The rear of a spraying drone's frame carries power electronics beside and behind the battery. A removable cover must keep sun, spray and the washing hose off them from above.

Datum: the aircraft's middle at floor level; x across, y to the rear, z up.
- Battery: 292 × 150 mm with 16 mm corners, centred at y = 170.5. It is lifted straight up past the cover. On its left a tab 18 mm wide, on y = 170.5, reaches x = -154 and is lifted with it.
- Its latch is a lever 12 mm wide at the left, on y = 170.5. It reaches z = 607, is worked by a finger from above and swings out to x = -171.
- Electronics and wires rise to z = 570, between y = 150 and 330.
- Fixing points: two M4 threads in the frame at x = ±96, y = 267, z = 533, leaning 7.5 degrees toward the nose.
- A tray closes the underside, with its rim at z = 553.7.
- Folded arms pass beyond x = ±215.
- 3,000 a year.

This is a thin shell that lives in sun and chemicals, so it is moulded in ASA, 2.5 mm thick. The mould opens upward; walls that lean 5 degrees release easily, and 16 mm rounded edges shed water.

The top lies at z = 605, which leaves over 30 mm above the wiring and keeps the latch's tip within reach. The sides stand at x = ±190, clear of the folded arms. The lower rim sits at 554, just above the tray.

The battery's opening leaves over 3 mm beside and behind its head, enough for a straight lift. A notch about 25 mm wide runs out to x = -174, so the latch can swing its full way and the battery's tab passes with over 3 mm on each side.

Two hollow posts reach down from the top to the frame's threads, so the screws are short and driven from above. The posts end on the frame's 7.5 degree slope, but their holes are moulded upright, along the mould's pull. They are 5 mm wide, so that the slanted M4 screws still pass. A screw's axis runs 9.5 mm off the post's middle by the top, where the hollow's radius is 7.4 mm, so a straight key would strike the wall: the screws take a long ball-ended key.

CAD program (CadQuery, mm):

```python
"""Tail cover."""

import math
import cadquery as cq

DRAFT = 1
WALL = 2.5  # covers, trays and guards
FRAME_Z = 520
BEAM_H = 62
COVER_SCREW = (96, -17)  # on a beam's flanges
PIVOT_Y = 254.5
PIVOT_RISE = 20
PIVOT_LEAN = 7.5
PACK_Y = 170.5
PACK_W = 145
PACK_HEAD = 292
PACK_TAB = (154, 9)
TAIL_SEAM = 554
TAIL_TOP = 605
TAIL_ROUND = 16


def tan(degrees):
    return math.tan(math.radians(degrees))


def slab(x0, x1, y0, y1, r):
    """A block with rounded corners that widens upward from z = 500 to 630."""
    profile = cq.Sketch().rect(x1 - x0, y1 - y0).vertices().fillet(r)
    return (
        cq.Workplane("XY", origin=((x0 + x1) / 2, (y0 + y1) / 2, 500))
        .placeSketch(profile)
        .extrude(130, taper=-DRAFT)
    )


# The rear beam's upper flange, leaning about the pivot
LEAN = math.radians(PIVOT_LEAN)
FLANGE = cq.Plane(
    origin=(0, PIVOT_Y, FRAME_Z - PIVOT_RISE),
    xDir=(1, 0, 0),
    normal=(0, -math.sin(LEAN), math.cos(LEAN)),
)
SEAT = FLANGE.toWorldCoords((0, -COVER_SCREW[1], BEAM_H / 2))
SCREWS = [(-COVER_SCREW[0], 0), (COVER_SCREW[0], 0)]


def tower(z, inset):
    """Hollow posts from the cover's skin at height z to the flange: their outside, or with inset their hollow."""
    z0 = SEAT.z - 3
    posts = (
        cq.Workplane("XY", origin=(0, SEAT.y, z0))
        .pushPoints(SCREWS)
        .circle((15.4 - 2 * inset * 0.9) / 2)
        .extrude(z - z0, taper=-1.5)
    )
    below = (
        cq.Workplane(cq.Plane(origin=SEAT, xDir=FLANGE.xDir, normal=FLANGE.zDir))
        .workplane(offset=inset * 1.2)
        .rect(300, 60)
        .extrude(-50)
    )
    return posts.cut(below)


def tower_holes():
    """Moulded along the pull, and wide enough for the slanted screw."""
    return (
        cq.Workplane("XY", origin=(0, SEAT.y, SEAT.z - 5))
        .pushPoints(SCREWS)
        .circle(5 / 2)
        .extrude(10)
    )


TAIL_PLAN = [(190, 142), (190, 275), (165, 312), (115, 335), (0.1, 340)]


def tail_core():
    """The tail's flat-sided body, smaller all round by the radius of its edges."""
    bottom, top = 500 + TAIL_ROUND, TAIL_TOP - TAIL_ROUND
    core = cq.Workplane("XY", origin=(0, 240, bottom)).box(
        500, 400, top - bottom, centered=(True, True, False)
    )
    walls = [((0, 143, TAIL_SEAM), (0, -1, 0.55))]
    for a, b in zip(TAIL_PLAN, TAIL_PLAN[1:]):
        out = cq.Vector(b[1] - a[1], a[0] - b[0], 0).normalized()
        for side in (1, -1):
            walls.append(((side * a[0], a[1], TAIL_SEAM), (side * out.x, out.y, tan(5))))
    for point, normal in walls:
        way = cq.Vector(*normal).normalized()
        plane = cq.Plane(origin=cq.Vector(*point) - way * TAIL_ROUND, normal=way)
        core = core.cut(cq.Workplane(plane).rect(2000, 2000).extrude(1000))
    return core


def tail_body(inset):
    """The tail with all its edges rounded."""
    skin = tail_core().solids().shell(TAIL_ROUND - inset)
    outside = max(skin.val().Shells(), key=lambda s: s.Area())
    return cq.Workplane(obj=cq.Solid.makeSolid(outside))


def battery_bay():
    x, y = PACK_HEAD / 2 + 2, PACK_Y + PACK_W / 2 + 4.5
    notch = slab(-PACK_TAB[0] - 19, 0, PACK_Y - 11, PACK_Y + 11, 3)  # for the latch and the battery's tab
    return slab(-x, x, 60, y, 18).union(notch)


above_seam = cq.Workplane("XY", origin=(0, 240, TAIL_SEAM)).box(
    600, 600, 100, centered=(True, True, False)
)

result = (
    tail_body(0)
    .intersect(above_seam)
    .cut(tail_body(WALL))
    .union(tower(TAIL_TOP - 1, 0))
    .cut(tower(TAIL_TOP + 1, WALL))
    .cut(tower_holes())
    .cut(battery_bay())
)
```
